In a pump's torque limiter, this part slides in a honed 18 mm bore and carries a 3 mm needle spool, so that a 6 mm pin on the swashplate can load the spool's spring more as stroke falls. Along the bore from the pin's centre at full stroke, the spool's head rests on this part 11.25 mm towards the spring, two opposite 4 mm signal ports enter 17.75 mm the other way, and the bore is closed at 17.3 and 31.7 mm; the pin crosses square to the bore, 7.15 to 7.5 mm beside its axis, and moves 2.3 mm towards the spring. The spool reaches 10 mm in, takes signal oil at up to 280 bar at its tip, and must spill after 0.5 mm of lift, though its flat starts 1 mm under the head; the spring pushes with up to 270 N, oil can leave only round the pin, and 1,000 are made yearly.

The pin needs a slot, the spool a pressure feed, and the spilled oil a way out.

- **Pin:** a 6.1 mm groove runs all round, so the sleeve may turn freely. Its 7 mm neck clears the pin by 7.15 - 3 - 3.5 = 0.65 mm. If the neck took all the bending, it would see 270 x 7.5 / 32.5 = 62 MPa.
- **Feed:** a second groove, 5.5 mm wide, still uncovers 2.7 mm of the ports at the end of travel. It also spreads the pressure round the sleeve. A 2 mm cross hole leads from it to the spool's bore.
- **Way out:** a 2.5 mm hole beside the bore joins both ends to the pin's groove. Without it, trapped oil would lock the sleeve. It is drilled 22 mm from each end, as 42 mm in one go is deep for that drill.
- **Spill edge:** a 0.5 mm chamfer at the bore's mouth leaves 0.5 mm of lap.

The sleeve is turned, carburised against wear, then ground and honed. Its outside is 0.012 mm under the bore, to limit leakage.

The model, in OpenSCAD:

```openscad
// Limiter sleeve. The spool's head rests on its end at z = 0, and z runs away from the spring.
// The pin's centre at full stroke is at z = YOKE_Z.

$fn = 96;

SPOOL_PLAY = 0.012;
EDGE = 0.5;
SWASH = 17.5;
PIVOT = -84;
FEEDBACK_X = 7.5;
FEEDBACK_D = 6;
LIMITER = [0, -108, -78];
SLEEVE_D = 18;
SLEEVE_L = 42;
SLEEVE_Z = -15;
SLEEVE_NECK = 7;
SLEEVE_PORT = [17, 26.5, 32];  // diameter, from z, to z
FEEDBACK = FEEDBACK_X * sin(SWASH);
YOKE_Z = PIVOT + FEEDBACK - LIMITER[2] - SLEEVE_Z;
YOKE_W = FEEDBACK_D + 0.1;
NEEDLE_D = 3;
SLEEVE_FEED = 28;
SLEEVE_VENT = 5;
SLEEVE_VENT_D = 2.5;
CROSS_D = 2;
eps = 0.01;

module rod(d, z0, z1) {
    r = d / 2;
    rotate_extrude()
        polygon([[0, z0], [r - EDGE, z0], [r, z0 + EDGE],
                 [r, z1 - EDGE], [r - EDGE, z1], [0, z1]]);
}

module make_ring(inner, outer, height) {
    rotate_extrude()
        translate([inner / 2, 0])
            square([(outer - inner) / 2, height]);
}

// A blind hole up from z = 0, with the drill's point at its end
module drill(d, depth) {
    rotate_extrude()
        polygon([[0, -eps], [d / 2, -eps], [d / 2, depth], [0, depth + 0.3 * d]]);
}

difference() {
    rod(SLEEVE_D - SPOOL_PLAY, 0, SLEEVE_L);

    // yoke groove
    translate([0, 0, YOKE_Z - YOKE_W / 2])
        make_ring(SLEEVE_NECK, SLEEVE_D + 1, YOKE_W);

    // port groove
    translate([0, 0, SLEEVE_PORT[1]])
        make_ring(SLEEVE_PORT[0], SLEEVE_D + 1, SLEEVE_PORT[2] - SLEEVE_PORT[1]);

    // spool bore, with its chamfered mouth
    drill(NEEDLE_D, SLEEVE_FEED);
    translate([0, 0, -eps])
        cylinder(h = EDGE + eps, r1 = NEEDLE_D / 2 + EDGE + eps, r2 = NEEDLE_D / 2);

    // cross hole
    translate([0, 0, SLEEVE_FEED])
        rotate([0, 90, 0])
            cylinder(h = SLEEVE_D, d = CROSS_D, center = true);

    // vent, end to end
    translate([0, SLEEVE_VENT, -eps])
        cylinder(h = SLEEVE_L + 2 * eps, d = SLEEVE_VENT_D);
}
```
